A robot's cabinet door is a 1.5 mm aluminium leaf, 375.5 x 1,116 mm, with edges folded 20 mm deep; locked only at the top of its free edge, it twists when someone tugs its handle with 300 N, and this part must make it stiff. Measured from the free lower corner, the handle's cup ends 17 mm behind the leaf's outer face and takes M4 screws from behind at (75.5, 603) and (75.5, 705). A 70 mm wide lock plate is welded on at x = 58.5, from 1,073 to 1,091 up. Hinge plates fill x = 322.5 to 357.5. The keypad's screws, at (80.5, 766) and (80.5, 856), and its cable, at (278.5, 811), must stay reachable from inside; 100 are needed a year.

Ribs would stiffen the leaf against bending, but the tug twists it, and only a closed section resists that. I fold a shallow tray from 1.5 mm 5052, 17 mm deep, and spot-weld it to the leaf by 14 mm brims on all four sides. The torsion constant goes from about 460 mm⁴ for the leaf alone to 4 x 4,880² x 1.5 / 608 = 235,000 mm⁴.

The tray is 288 mm wide, 316 mm over its brims, and so stops just short of the hinge plates. Its length of 1,076 mm leaves 20 mm at top and bottom for the end brims and the welding electrode. The end flaps are folded down between reliefs, so one blank makes the whole piece.

At 17 mm the crown meets the back of the handle's cup, and the handle screws straight to it through two 5 mm holes. The lock plate lies on the crown near its top fold, where it is stiff. Three 16 mm holes give access to the keypad's screws and cable.

The part in build123d (millimetres):

```python
"""Rear door stiffener.

x runs up the leaf from its mid-height, 558 above the lower corner; y runs toward the hinges from a line 163.5 inside the free edge;
z = 0 is the leaf's inner face. The constants count across from the doors' meeting line, 1.5 outside the free edge, and up from the
ground, 261 below the leaf.
"""

import math
from build123d import *

SIDES = (-1, 1)
DOOR_T = 1.5
DOOR_LOW = 261
DOOR_TOP = 1377
STIFFENER_OFF, STIFFENER_W, STIFFENER_H, STIFFENER_BRIM = 165, 288, 17, 14  # from the doors' meeting line
STIFFENER_END = 20  # from the leaf's top and bottom: room for a brim and the spot welder's electrode
GROMMET_OFF = 280
ACCESS_HOLE = 16
PULL_OFF = 77
PULL_Z = 915
PULL_SCREW_PITCH = 102
KEYPAD_OFF = 82
KEYPAD_Z = 1072
KEYPAD_SCREW_PITCH = 90
Z_ = Vector(0, 0, 1)


def block(xs, ys, zs, mode=Mode.ADD):
    """A box between two x, two y and two z."""
    with Locations([tuple(sum(pair) / 2 for pair in (xs, ys, zs))]):
        Box(*(abs(b - a) for a, b in (xs, ys, zs)), mode=mode)


def rod(d, start, end, points=((0, 0),), plane=Plane.XY, mode=Mode.ADD):
    """Cylinders square to a plane, between two heights over it."""
    with Locations([plane.location * Pos(u, v, (start + end) / 2) for u, v in points]):
        Cylinder(d / 2, abs(end - start), mode=mode)


def bore(d, start, end, points=((0, 0),), plane=Plane.XY):
    rod(d, start, end, points, plane, Mode.SUBTRACT)


def prism(sketch, start, end, plane=Plane.XY, mode=Mode.ADD):
    """A sketch extruded between two heights over a plane."""
    extrude(plane.offset(start) * sketch, amount=end - start, dir=plane.z_dir, mode=mode)


def outline(*corners):
    """A polygon of (x, y) or, where the corner is rounded, (x, y, radius)."""
    with BuildSketch() as sketch:
        with BuildLine():
            Polyline([c[:2] for c in corners], close=True)
        make_face()
        for x, y, r in (c for c in corners if len(c) == 3):
            fillet(sketch.vertices().sort_by_distance((x, y, 0))[0], r)
    return sketch.sketch


def folded(points, t, radii=None):
    """Section of a folded sheet: it lies to the left of the line through points. The inner radius is t unless given."""
    line = [Vector(p) for p in points]
    normals = [Z_.cross((b - a).normalized()) for a, b in zip(line, line[1:])]
    near, far = [], []
    for k, p in enumerate(line):
        before, after = normals[max(k - 1, 0)], normals[min(k, len(normals) - 1)]
        q = p + (before + after) * (t / (1 + before.dot(after)))
        if 0 < k < len(normals):
            r, left = radii[k - 1] if radii else t, before.cross(after).Z > 0
            near.append((p.X, p.Y, r + t * left))
            far.append((q.X, q.Y, r + t * (not left)))
        else:
            near.append((p.X, p.Y))
            far.append((q.X, q.Y))
    return outline(*near, *far[::-1])


DOOR_H, DOOR_MIDDLE = DOOR_TOP - DOOR_LOW, (DOOR_LOW + DOOR_TOP) / 2


def hat(length, width, height, brim, t):
    """A hat section along x, its brims on z = 0."""
    w = width / 2
    prism(folded([(-w - brim, 0), (-w + t, 0), (-w + t, height - t), (w - t, height - t), (w - t, 0), (w + brim, 0)], t), -length / 2, length / 2, Plane.YZ)


def end_flap(x, width, height, t, brim=0):
    """Closes a hat's end at x: a flap is folded down from its crown, between two reliefs, and out again if it has a brim."""
    end, half = math.copysign(1, x), width / 2 - 3 * t
    foot = [(x, t), (x + end * brim, t)] if brim else [(x, 0)]
    corners = [(x - end * 5 * t, height), (x, height), *foot]
    block((x - end * 3 * t, x), (-width, width), (0, height), Mode.SUBTRACT)
    prism(folded(corners[::-1] if end > 0 else corners, t), -half, half, Plane.XZ)


end = 1

length = DOOR_H - 2 * STIFFENER_END
spot = lambda off, z: (z - DOOR_MIDDLE, end * (off - STIFFENER_OFF))
with BuildPart() as skin:
    hat(length, STIFFENER_W, STIFFENER_H, STIFFENER_BRIM, DOOR_T)
    for side in SIDES:
        end_flap(side * length / 2, STIFFENER_W, STIFFENER_H, DOOR_T, STIFFENER_BRIM)
    bore(5, 0, STIFFENER_H, [spot(PULL_OFF, PULL_Z + s * PULL_SCREW_PITCH / 2) for s in SIDES])
    if end > 0:
        bore(ACCESS_HOLE, 0, STIFFENER_H, [spot(GROMMET_OFF, KEYPAD_Z), *[spot(KEYPAD_OFF, KEYPAD_Z + s * KEYPAD_SCREW_PITCH / 2) for s in SIDES]])

result = skin.part
```
